The last gear stage of a robot's twist axis needs its small gear. It drives a wheel with 92 teeth of module 0.6 and 20° pressure angle, 8 mm wide, at a centre distance of 32.7 mm. Measured downward from the top of an 8 x 16 x 5 ball bearing, the bearing lies from 0 to 5 mm and the wheel from 6 to 14 mm. Below the bearing the small gear turns in a greased bore 17 mm across, open at its side to the wheel, that ends at 25 mm. Above the bearing a 12 mm shaft of heat-treated steel, with its end reduced to 10 mm, brings the torque through a 7.5 mm H7 hole, 15.5 mm deep. The wheel's peak torque is 12 N m, which is 2.2 N m at the small gear. Make 1,000 a year.

The centre distance leaves 17 teeth: 0.6 × (17 + 92) / 2 = 32.7 mm. The root circle is then only 8.7 mm, so a separate gear on an 8 mm journal would have almost no rim. I make teeth, journal and shank in one piece.

The teeth run nearly 10 mm, past both ends of the 8 mm wheel. A 10 mm step beside them bears on the bearing's inner ring, and the shaft's end closes on its other side.

The shank is 7.53 mm across and is pressed 15 mm into the shaft. With half of that 0.03 mm interference left, the pressure is about 128 MPa, and friction at 0.12 holds about 20 N m against 2.2.

The peak tooth force is 12 / 0.0276 = 435 N on small flanks, so I use 16MnCr5, turned, hobbed and case-hardened to 60 HRC. Journal and shank are ground afterwards, true to the teeth.

CAD program (build123d, mm):

```python
"""Twist pinion. In one piece with its journal; its shank is pressed into the twist shaft. z points up, and the bearing's top is at z = -105."""

from collections import namedtuple
from functools import cache
from math import acos, cos, degrees, pi, radians, sin, tan
from build123d import *

LEAD_IN = 0.5
NIP = 0.1
Bearing = namedtuple("Bearing", "bore outside width")
PINION_BEARING = Bearing(8, 16, 5)
MODULE = 0.6
PINION_TEETH = 17
BACKLASH = 0.03
PRESSURE = radians(20)
SHAFT_SEATS = (-110, -14)
PINION_L = 10
PINION_STEP = 10
SHANK_D = 7.5
SHANK_L = 15
SHANK_PRESS = 0.03


def lift(z):
    return Pos(0, 0, z)


def polar(r, angle):
    return r * cos(radians(angle)), r * sin(radians(angle))


def section_of(profile):
    """The face inside points (r, z) or (r, z, corner); a positive corner is a radius, a negative one a chamfer."""
    with BuildSketch() as section:
        with BuildLine():
            Polyline([point[:2] for point in profile], close=True)
        make_face()
        for r, z, size in (point for point in profile if len(point) == 3):
            (fillet if size > 0 else chamfer)(section.vertices().sort_by_distance((r, z))[0], abs(size))
    return section.face()


def turned(*profile):
    with BuildPart() as body:
        revolve(Plane.XZ * section_of(profile), Axis.Z)
    return body.part


@cache
def tooth_gap(teeth, module=MODULE):
    """The gap between two involute teeth of 20 degrees, on the x axis."""
    pitch = module * teeth / 2
    base, root, tip = pitch * cos(PRESSURE), pitch - 1.25 * module, pitch + 1.2 * module

    def flank(r):
        roll = acos(min(base / r, 1))
        return polar(r, degrees((pi * module / 2 + BACKLASH) / (2 * pitch) + tan(roll) - roll - tan(PRESSURE) + PRESSURE))

    with BuildSketch() as gap:
        with BuildLine():
            ThreePointArc(flank(max(base, root)), flank(pitch), flank(tip))
            if base > root:
                Line(flank(root), flank(base))
            mirror(about=Plane.XZ)
            for x, y in (flank(root), flank(tip)):
                Line((x, y), (x, -y))
        make_face()
    return gap.face()


def spur_teeth(teeth, z0, z1):
    extrude([lift(z0) * Rot(0, 0, 360 * k / teeth) * tooth_gap(teeth) for k in range(teeth)], z1 - z0, dir=(0, 0, 1), mode=Mode.SUBTRACT)


def twist_pinion_profile():
    tip, journal, tight, top = MODULE * (PINION_TEETH + 2) / 2, PINION_BEARING.bore / 2, (SHANK_D + SHANK_PRESS) / 2, SHAFT_SEATS[0]
    shank = top + PINION_BEARING.width
    return [(0, top - PINION_L), (tip, top - PINION_L), (tip, top - LEAD_IN), (PINION_STEP / 2, top - LEAD_IN), (PINION_STEP / 2, top), (journal, top),
            (journal, shank - 2 * NIP), (tight, shank - 2 * NIP), (tight, shank + SHANK_L, -LEAD_IN), (0, shank + SHANK_L)]


with BuildPart() as pinion:
    add(turned(*twist_pinion_profile()))
    spur_teeth(PINION_TEETH, SHAFT_SEATS[0] - PINION_L, SHAFT_SEATS[0])

result = pinion.part
```
